- Shoulder of a welding arm: turns about upright axis J1 and carries level axis J2. Datum: J1 at the arm's foot; x forward, z up, mm.
- J1 reducer: Ø205 body, eight M10 on Ø228, face at z 185. Its gear, Ø156 over the tips, fills z 214 to 236.
- J1 motor: upright at x −99, face z 268, pilot Ø110, M8 on Ø145; its pinion meshes with that gear.
- J2: x 185, z 531.5. Reducer body Ø186, flange Ø221, sixteen M10 on Ø204, seat at y −50. The same motor type faces it at y 50.
- Both gear rooms hold grease.
- Six cables rise in a standing Ø60 tube on J1 and must get out.
- Wire spool's bracket: two M8 beside the J1 motor, level with its face, at y 96, x −125 and −65. Hose clamp: two M6 at x 114, y −120, z 250 and 314.
- Peak torques: 2.0 kN m on J1, 2.7 kN m on J2. Solid stops at ±171° on J1, and on J2 at −101° and 158°.
- 120 a year.

Two gear rooms, a motor seat and a cable way at odd angles suit one hollow casting. A weldment would need the same machining after stress relief. Ductile iron gives stiffness, and this low down its weight costs the motors little. Sand patterns pay at 120 a year.

A flat bell covers the J1 gears, and a hollow upright leads to a Ø252 barrel for J2. The upright's wall is 18 to 20 mm in its lower half, and its sides thicken to about 25 mm toward the neck, which feeds them as they freeze. An opening in its rear lets the core sand out, and the cables leave through a hole in the bell's roof, just behind it.

The gear room's roof is bored to Ø162, 3 mm beyond the gear's tips. The J1 motor's pilot has a position tolerance of 0.06 mm from the reducer's bore, because it sets the gears' centre distance. Behind J2 the wall is 25 mm, so the motor's M8 holes end blind and grease stays in. Cast lugs on bell and barrel take the stops.

The part in CadQuery (millimetres):

```python
"""Turret."""

import math
import cadquery as cq

X, Y, Z = cq.Vector(1, 0, 0), cq.Vector(0, 1, 0), cq.Vector(0, 0, 1)


def seat(way, x=0, y=0, z=0):
    """A place on a face: its z points out of the face."""
    return cq.Location(cq.Plane(cq.Vector(x, y, z), Y if abs(way.x) == 1 else X, way))


def shift(x, y=0, z=0):
    return cq.Location((x, y, z))


def spin(angle):
    return cq.Location((0, 0, 0), (0, 0, 1), angle)


def ring(on, circle, count, first=0):
    return [on * spin(first + 360 * k / count) * shift(circle / 2) for k in range(count)]


def spots(on, *points):
    return [on * shift(*p) for p in points]


def span(x0, x1, y0, y1, radius=0):
    return [(x0, y0, radius), (x1, y0, radius), (x1, y1, radius), (x0, y1, radius)]


PITCH = {6: 1, 8: 1.25, 10: 1.5}  # ISO 261, coarse
CORE = {6: 5, 8: 6.8, 10: 8.5}  # tap drills
DRAFT, STOCK, LEAD = 1.5, 3, 0.5  # castings: draft, machining stock; lead-in chamfers
LEAN = math.tan(math.radians(DRAFT))
EDGE = 0.3  # cut edges that a hand meets are broken: blanks on the deburring brush, milled faces with a chamfer mill
J2_AT = (185, 0, 531.5)
J2_RANGE = (-100, 157)
MOTOR_PILOT, MOTOR_CIRCLE, MOTOR_SCREW = 110, 145, 8
J1_LUG, J1_LUG_W, STOP_PAD = (150, 228, 197, 229, 4), 24, (30, 10)  # all urethane pads are struck on their faces
J1_PAD = seat(-Y, 212, -J1_LUG_W / 2, 213)
J1_CASE_D = 205
TURRET_SEAT = 185
J1_CASE_SCREWS = ring(seat(-Z, z=TURRET_SEAT), 228, 8, 22.5)
J1_MODULE = 2
J1_TEETH = (23, 76)
J1_MOTOR_Z = 268
J1_MOTOR = seat(Z, -J1_MODULE * sum(J1_TEETH) / 2, 0, J1_MOTOR_Z)
J1_ROOM_D, J1_ROOM_Z, J1_POCKET_D = 166, (212, 240), 60
J1_ROOF_D = 162  # the roof is milled out beyond the centre gear's tips
TUBE_D = 60
J1_SEAL = (TUBE_D, 72, 8)
GREASE_THREAD, GREASE_DEPTH = 12, 50  # M8 ports to fill and to vent each reducer
J1_PORTS, BARREL_PORTS = [seat(Z, 0, y, 261) for y in (-62, 62)], (0, 90)
BELL = [(0, TURRET_SEAT - 8), (256, TURRET_SEAT - 8), (264, 191), (372, 198), (372, 214), (340, 222), (250, 256), (0, 266)]
UPRIGHT = [(205, 44, 170, -112, 112, 2.2), (260, 42, 186, -114, 120, 2.4), (330, 50, 204, -92, 104, 2.6), (400, 72, 228, -76, 76, 2.8), (460, 104, 256, -70, 48, 3), (500, 128, 262, -66, 40, 3)]
UPRIGHT_ROOM = [(222, 96, 156, -76, 76, 2.2), (262, 62, 168, -94, 100, 2.4), (330, 68, 186, -73, 85, 2.6), (408, 90, 202, -54, 54, 2.8)]  # leaves a wall whose sides thicken toward the neck, which feeds them
UPRIGHT_WINDOW = (292, 378, 42)
TURRET_PAD = (-168, -36, -68, 122)  # carries the J1 motor and the spool bracket
BARREL_FACE = -80
BARREL_D, BARREL_BACK = 252, 50
CYCLO_SEAT, CYCLO_CASE, CYCLO_DEPTH = -50, 186, 40  # cycloidal reducer
CYCLO_FLANGE, CYCLO_FLANGE_T = 221, 20
CYCLO_CIRCLE, CYCLO_COUNT = 204, 16
CYCLO_SCREW = (10, 40)
INPUT_SEAL = (40, 62, 8)
BARREL_WALL, MOTOR_THREAD = 25, 15  # the motor's screw holes end blind in the back wall of the grease room
STOP_LUGS = (150, -12)  # on the lower arm: radius, and angle from its line
STOP_LUG = (34, 38, 52)
STOP_ROOT = -98
STOP_BEYOND = 1
BARREL_LUG = 22
CLAMP_HOLES = 64
TURRET_CLAMP = seat(-Y, 114, -120, 282) * spin(-90)
CLAMP_SCREWS = spots(TURRET_CLAMP, (-CLAMP_HOLES / 2, 0), (CLAMP_HOLES / 2, 0))
SPOOL_SCREWS = spots(seat(Z, z=J1_MOTOR_Z), (-125, 96), (-65, 96))
MARK = 3  # a pair of dimples shows each joint's zero, closely enough to count the motor's turns again


def outline(points, plane="XY"):
    """A closed wire through corners (x, y) or (x, y, radius)."""
    ends, corner = [], [cq.Vector(p[0], p[1]) for p in points]
    for k, p in enumerate(points):
        here, radius = corner[k], p[2] if len(p) > 2 else 0
        if radius:
            back, on = (corner[k - 1] - here).normalized(), (corner[(k + 1) % len(corner)] - here).normalized()
            half = back.getAngle(on) / 2
            run, rise = radius / math.tan(half), radius / math.sin(half) - radius
            ends.append((here + back * run, here + (back + on).normalized() * rise, here + on * run))
        else:
            ends.append((here,))
    last = ends[0][0]
    path = cq.Workplane(plane).moveTo(last.x, last.y)
    for end in ends:
        if (end[0] - last).Length > 1e-6:
            path = path.lineTo(end[0].x, end[0].y)
        if len(end) == 3:
            path = path.threePointArc((end[1].x, end[1].y), (end[2].x, end[2].y))
        last = end[-1]
    return path.close()


def turn(profile, on=cq.Location()):
    """Revolves a profile of (diameter, z) or (diameter, z, radius) about the z of a place."""
    wire = outline([(p[0] / 2, *p[1:]) for p in profile], "XZ")
    return wire.revolve(360, (0, 0, 0), (0, 1, 0)).solids().val().moved(on)


def bore(places, d, depth, above=0, lead=0):
    """Plain holes that go in from faces, with a lead-in where something is fitted."""
    if lead:
        profile = [(0, -depth), (d, -depth), (d, -lead), (d + 2 * lead, 0), (d + 2 * lead, above + 0.1), (0, above + 0.1)]
    else:
        profile = [(0, -depth), (d, -depth), (d, above), (0, above)]
    return cq.Compound.makeCompound([turn(profile, on) for on in places])


def tap(places, d, depth):
    """Blind tapped holes: the thread, and under it the tap drill with its point."""
    floor = -depth - 3 * PITCH[d]
    profile = [(0, 0), (d, 0), (d, -depth), (CORE[d], -depth), (CORE[d], floor), (0, floor - CORE[d] / 2 / math.tan(math.radians(70)))]
    return cq.Compound.makeCompound([turn(profile, on) for on in places])


def barrel(d, low, high, radius=6):
    """The profile of a cast barrel: widest at the parting, z = 0, with draft to both ends."""
    less = lambda z: d - 2 * abs(z) * LEAN
    return [(0, low), (less(low), low, radius if low else 0), *([(d, 0)] if low < 0 < high else []), (less(high), high, radius if high else 0), (0, high)]


def drafted(sides, low, high, on):
    """A cast block: its outline lies on the parting, z = 0, and leans in to both sides."""
    x0, x1, y0, y1, radius = sides
    halves = []
    for end in (low, high):
        lean = abs(end) * LEAN
        root = outline(span(*sides)).val()
        tip = outline(span(x0 + lean, x1 - lean, y0 + lean, y1 - lean, radius - lean)).val()
        halves.append(cq.Solid.makeLoft([root.moved(on), tip.moved(on * shift(0, 0, end))], True))
    return cq.Workplane(obj=halves[0]).union(halves[1])


def roof(low, high, reach, x0, x1):
    """Seen edge on, a slab between two faces of stock that lean in from the parting; at reach they are at low and high."""
    lean = reach * LEAN
    points = [(low - lean, 0), (low + lean, -2 * reach), (high - lean, -2 * reach), (high + lean, 0), (high - lean, 2 * reach), (low + lean, 2 * reach)]
    return cq.Workplane("ZY", origin=(x1, 0, 0)).polyline(points).close().extrude(x1 - x0)


def section(x, y0, y1, z0, z1, n, slope):
    """The outline across X at x: y0 to y1 wide at the parting, z0 to z1 high; n is 2 for an ellipse, more for a fuller shape."""
    y, half, edges = (y0 + y1) / 2, (y1 - y0) / 2, []
    for high in (z1, z0):
        lean = min(slope * abs(high), 0.6 * half)
        turns = [k * math.pi / 400 for k in range(401)]
        rise = [abs(math.sin(t)) ** (2 / n) if 0 < k < 400 else 0 for k, t in enumerate(turns)]
        fine = [cq.Vector(x, y + (half - lean * r) * math.copysign(abs(math.cos(t)) ** (2 / n), math.cos(t)), high * r) for t, r in zip(turns, rise)]
        run = [0]
        for a, b in zip(fine, fine[1:]):
            run.append(run[-1] + (b - a).Length)
        points = [fine[0]]
        for k in range(1, 12):
            s = run[-1] * k / 12
            i = sum(r <= s for r in run) - 1
            points.append(fine[i] + (fine[i + 1] - fine[i]) * ((s - run[i]) / (run[i + 1] - run[i])))
        points.append(fine[-1])
        ways = [cq.Vector(0, -lean, way * high).normalized() * (run[-1] / 12) for way in (1, -1)]
        edges.append(cq.Edge.makeSpline(points, tangents=ways, parameters=list(range(13)), scale=False))
    return cq.Wire.assembleEdges(edges)


def rounded(last, depth):
    """Rows that close an end over depth, as a dome."""
    x, y0, y1, z0, z1, n = last
    y, out = (y0 + y1) / 2, []
    for f in (0.12, 0.2, 0.3, 0.4, 0.5, 0.6, 0.7, 0.8, 0.87, 0.93, 0.97, 0.99, 1):
        out.append((x + depth * (1 - math.sqrt(1 - f * f)), y + (y0 - y) * f, y + (y1 - y) * f, z0 * f, z1 * f, n))
    return out


def even(rows):
    """Rows at even steps, on curves that pass through the given ones and never overshoot them."""
    steps = [math.hypot(b[0] - a[0], max(abs(v - u) for u, v in zip(a[1:5], b[1:5]))) for a, b in zip(rows, rows[1:])]
    rates = [[(v - u) / h for u, v in zip(a, b)] for a, b, h in zip(rows, rows[1:], steps)]
    slopes = [rates[0], *([2 * p * q / (p + q) if p * q > 0 else 0 for p, q in zip(a, b)] for a, b in zip(rates, rates[1:])), rates[-1]]
    out, count = [], min(max(round(sum(steps) / 20), 14), 40)
    for i in range(count):
        s, k = i * sum(steps) / (count - 1), 0
        while k < len(steps) - 1 and s > steps[k]:
            s, k = s - steps[k], k + 1
        t, h = s / steps[k], steps[k]
        out.append([(1 + 2 * t) * (1 - t) ** 2 * a + t * (1 - t) ** 2 * h * p + t * t * (3 - 2 * t) * b + t * t * (t - 1) * h * q for a, b, p, q in zip(rows[k], rows[k + 1], slopes[k], slopes[k + 1])])
    return out


def sculpted(rows, start=0, end=0):
    """A smooth, drafted, upright solid through rows (x, y0, y1, z0, z1, n) of the ZX plane; start and end are the depths of domes."""
    if start:
        rows = rounded(rows[0], start) + rows[1:]
    if end:
        rows = rows[:-1] + rounded(rows[-1], -end)[::-1]
    rows = even(rows)
    near = [(rows[max(k - 1, 0)], rows[min(k + 1, len(rows) - 1)]) for k in range(len(rows))]
    steep = [min(math.hypot(1, max(abs(b[1] - a[1]), abs(b[2] - a[2])) / (b[0] - a[0])), 4) for a, b in near]
    upright = cq.Location(cq.Plane.named("ZX"))
    return cq.Solid.makeLoft([section(*r, LEAN * s).moved(upright) for r, s in zip(rows, steep)])


def motor_screws(on):
    return ring(on, MOTOR_CIRCLE, 4, 45)


def barrel_seat(way=-Y, y=0):
    """A place on the axis of J2."""
    return seat(way, J2_AT[0], y, J2_AT[2])


def barrel_side(y, angle, out):
    """A place on the outside of the barrel, at an angle from the upright."""
    return barrel_seat(y=y) * spin(90 - angle) * seat(X, out)


x0, x1, y0, y1 = TURRET_PAD
low, high = J1_ROOM_Z

# The casting: bell, stop lug, motor pad, upright and clamp bosses
pad = roof(224, J1_MOTOR_Z + 2, y1, x0, x1).intersect(
    outline([(x0, 0, 10), (x0 + 4, y0, 16), (x1 - 2, y0, 8), (x1, 0), (x1 - 4, y1, 8), (x0 + 28, y1, 16), (x0 + 2, 60, 40)]).extrude(300)
)
turret = (
    cq.Workplane(obj=turn(BELL))
    .intersect(roof(TURRET_SEAT - 2, 400, 130, -300, 300))
    .union(drafted(J1_LUG, -J1_LUG_W / 2, J1_LUG_W / 2, seat(-Y)))
    .union(pad)
    .union(sculpted(UPRIGHT))
)
for boss in CLAMP_SCREWS:
    turret = turret.union(turn(barrel(22, 0, 32 + STOCK, 2), boss * shift(0, 0, -32)))

# The barrel that holds a cycloidal reducer, with the two lugs that end the joint's swing; each lies square to its pad there
turret = turret.union(turn(barrel(BARREL_D, -BARREL_BACK - STOCK, -BARREL_FACE + STOCK), barrel_seat()))
radius, angle = STOP_LUGS
near = STOP_LUG[1] / 2 + STOP_PAD[1] + STOP_ROOT * LEAN
for side, end in zip((1, -1), sorted(angle + limit for limit in J2_RANGE)):
    lug = (BARREL_D / 2 - 28, radius + STOP_LUG[0] / 2 + 2, *sorted((side * near, side * (near + BARREL_LUG))), 4)
    turret = turret.union(drafted(lug, -20, -BARREL_FACE - 2, barrel_seat() * spin(90 - end + side * STOP_BEYOND)))

# The barrel's core leaves more stock at the root of the mouth's rim, so that the rim freezes from its free end
mouth, inner, neck, floor = CYCLO_FLANGE + 4 - 2 * STOCK, CYCLO_CASE - 2 * STOCK, INPUT_SEAL[1] - 14, BARREL_WALL - BARREL_BACK
barrel_core = turn(
    [
        (0, -BARREL_BACK - 30),
        (neck - 3, -BARREL_BACK - 30),
        (neck, floor),
        (inner - 14, floor, 8),
        (inner - 14, -CYCLO_SEAT - CYCLO_DEPTH),
        (inner, -CYCLO_SEAT - CYCLO_DEPTH),
        (inner, -CYCLO_SEAT + STOCK),
        (mouth - 10, -CYCLO_SEAT + STOCK, 3),
        (mouth, -BARREL_FACE + STOCK + 2),
        (mouth - 4, -BARREL_FACE + 30),
        (0, -BARREL_FACE + 30),
    ],
    barrel_seat(),
)
gears_core = turn(
    [
        (0, 140),
        (J1_CASE_D - 12, 152),
        (J1_CASE_D - 2 * STOCK, TURRET_SEAT),
        (J1_CASE_D - 2 * STOCK, low - STOCK),
        (J1_ROOM_D, low - STOCK),
        (J1_ROOM_D, high - STOCK, 4),
        (0, high - STOCK),
    ]
)
sill, lintel, half = UPRIGHT_WINDOW
upright_core = drafted((-10, 110, sill, lintel, 18), -half, half, seat(-Y)).union(sculpted(UPRIGHT_ROOM, start=24, end=26))
turret = turret.cut(barrel_core).cut(gears_core).cut(upright_core)

# The barrel, machined
back = barrel_seat(Y, BARREL_BACK)
screw, length = CYCLO_SCREW
case_screws = ring(barrel_seat(y=CYCLO_SEAT), CYCLO_CIRCLE, CYCLO_COUNT, 180 / CYCLO_COUNT)
ports = [barrel_side(6, angle, BARREL_D / 2) for angle in BARREL_PORTS]
turret = (
    turret.cut(bore([barrel_seat(y=BARREL_FACE)], BARREL_D + 10, 0, 10))
    .cut(bore([barrel_seat(y=BARREL_FACE)], CYCLO_FLANGE + 4, CYCLO_SEAT - BARREL_FACE))
    .cut(bore([barrel_seat(y=CYCLO_SEAT)], CYCLO_CASE, CYCLO_DEPTH + 3, lead=1))
    .cut(tap(case_screws, screw, length - CYCLO_FLANGE_T + 3))
    .cut(bore([back], BARREL_D + 2, 0, 30))
    .cut(bore([back], MOTOR_PILOT, 4, lead=LEAD))
    .cut(bore([back], INPUT_SEAL[1], 4 + INPUT_SEAL[2]))
    .cut(bore([back], INPUT_SEAL[1] - 8, BARREL_WALL + 2))
    .cut(tap(motor_screws(back), MOTOR_SCREW, MOTOR_THREAD))
    .cut(bore(ports, 8, GREASE_THREAD, 2))
    .cut(bore(ports, CORE[8], GREASE_DEPTH))
)

# The seat on the J1 reducer and the room for its gears
under, ceiling = seat(-Z, z=TURRET_SEAT), seat(-Z, z=high)
turret = (
    turret.cut(bore([under], 280, 0, 10))
    .cut(bore([under], J1_CASE_D, low - TURRET_SEAT, lead=1))
    .cut(bore([ceiling], J1_ROOF_D, 0, 5))
    .cut(bore([ceiling], J1_SEAL[1], J1_SEAL[2], lead=LEAD))
    .cut(bore([ceiling], TUBE_D + 4, 30))
    .cut(tap(J1_CASE_SCREWS, 10, 21))
)

# The motor pad, the clamp bosses, the grease ports and the stop lug
milled = cq.Workplane("XY", origin=(0, 0, J1_MOTOR_Z)).polyline([(x0 - 5, y0 - 5), (x1 + 5, y0 - 5), (x1 + 5, y1 + 5), (x0 - 5, y1 + 5)]).close().extrude(10)
turret = (
    turret.cut(milled)
    .cut(bore([J1_MOTOR], MOTOR_PILOT, 4, lead=LEAD))
    .cut(bore([J1_MOTOR], J1_POCKET_D, J1_MOTOR_Z - low + 1))
    .cut(tap(motor_screws(J1_MOTOR), 8, 15))
    .cut(tap(SPOOL_SCREWS, 8, 17))
    .cut(bore(CLAMP_SCREWS, 26, 0, 10))
    .cut(tap(CLAMP_SCREWS, 6, 12))
    .cut(bore(J1_PORTS, 8, GREASE_THREAD, 2))
    .cut(bore(J1_PORTS, CORE[8], GREASE_DEPTH))
    .cut(bore([J1_PAD], 8, J1_LUG_W))
)

# Breaks the rim of the milled face
pad_face = turret.faces("|Z").filter(lambda face: abs(face.Center().z - J1_MOTOR_Z) < 0.001).val()
turret = turret.newObject(pad_face.outerWire().Edges()).chamfer(EDGE)

zero_marks = [seat(Y, 0, BELL[3][0] / 2, 206), barrel_side(-38, STOP_LUGS[1], BARREL_D / 2 - 38 * LEAN)]
turret = turret.cut(bore(zero_marks, MARK, 2, 2))

result = turret
```
